- A robot arm's turntable rotates round this fixed tube, which leads a 40 mm cable bundle up through the grease-filled gears of the base.
- Datum: underside of the base's deck, z = 0, z up. The deck is 34 mm thick, with an 80.04 mm bore and four M6 threads on a 102 mm circle, at 45° to the axes.
- A hollow gear of 84 mm bore spins round the tube above the deck, at up to 700 rpm.
- A lip seal 80 x 100 x 10 in the turntable runs on the tube from z = 213 to 223. The turntable is lowered over the tube blind, with the seal in place.
- A bought rubber boot for a 70 mm hole plugs the top end.
- No grease may pass into the dry base.
- Room: 122 mm across under the deck; top end no higher than z = 240.
- Needed: 120 a year.

Nothing loads this tube but the seal's friction, so its neighbours set the diameters: 80 outside for seal and deck, 70 inside for the boot. That leaves a 5 mm wall and 2 mm of air to the spinning gear.

I turn it from hollow C45 bar. The steel can be induction hardened where the lip runs, and that track is then ground. The flange, 118 mm across and 8 thick, bolts up from below, so the tube goes in from the dry side.

Grease has two ways down. The lip seal closes the top. An O-ring closes the deck's bore, in a groove 4 mm wide and 2.5 deep at z = 14 to 18, well inside the deck.

The tube ends at z = 231. Its last 7 mm taper by 2.5 mm a side, about 20°, so that the seal finds the tube and its lip opens without folding. The taper starts at 224, just above the seal. The bore's ends are chamfered 1.5 mm for the cables and the boot.

CAD program (CadQuery, mm):

```python
"""Cable tube. Its flange lies under the base's deck at z = 0; the turntable's lip seal runs on its top."""

import cadquery as cq

DECK_UNDER = 200
COLLAR_BOSS_TOP = 431
METRIC = {3: (0.5, 3.4, 6.5), 4: (0.7, 4.5, 8), 5: (0.8, 5.5, 10), 6: (1, 6.6, 11), 8: (1.25, 9, 15), 10: (1.5, 11, 18), 12: (1.75, 13.5, 20), 16: (2, 17.5, 26)}
SPOT = 2  # depth of a spot face on a cast wall

SQUEEZE = 0.5
TUBE_CORD, TUBE_GROOVE, TUBE_CHAMFER = 3, 16, 1.5
TUBE_LEAD = 2.5, 7  # DIN 3760: the 20 degree taper that leads the cable tube into the turntable's lip seal
TUBE_D = 80
TUBE_BORE = 70
TUBE_FLANGE = (118, 8)
TUBE_SCREWS = (102, 4, 6, 45)  # screws evenly spaced on a circle: circle, count, size, start

TUBE_L = COLLAR_BOSS_TOP - DECK_UNDER - SPOT + 2

bore, track, rim = TUBE_BORE / 2, TUBE_D / 2, TUBE_FLANGE[0] / 2
groove = track - (TUBE_CORD - SQUEEZE)
less, lead = TUBE_LEAD

tube = (
    cq.Workplane("XZ")
    .polyline([
        (bore + TUBE_CHAMFER, -TUBE_FLANGE[1]),
        (rim - TUBE_CHAMFER, -TUBE_FLANGE[1]),
        (rim, -TUBE_FLANGE[1] + TUBE_CHAMFER),
        (rim, 0),
        (track, 0),
        (track, TUBE_GROOVE - 2),
        (groove, TUBE_GROOVE - 2),
        (groove, TUBE_GROOVE + 2),
        (track, TUBE_GROOVE + 2),
        (track, TUBE_L - lead),
        (track - less, TUBE_L),
        (bore + TUBE_CHAMFER, TUBE_L),
        (bore, TUBE_L - TUBE_CHAMFER),
        (bore, -TUBE_FLANGE[1] + TUBE_CHAMFER),
    ])
    .close()
    .revolve(360, (0, 0), (0, 1))
)

circle, count, size, start = TUBE_SCREWS
screws = (
    cq.Workplane("XY", origin=(0, 0, -TUBE_FLANGE[1] - 1))
    .polarArray(circle / 2, start, 360, count)
    .circle(METRIC[size][1] / 2)
    .extrude(TUBE_FLANGE[1] + 2)
)

result = tube.cut(screws)
```
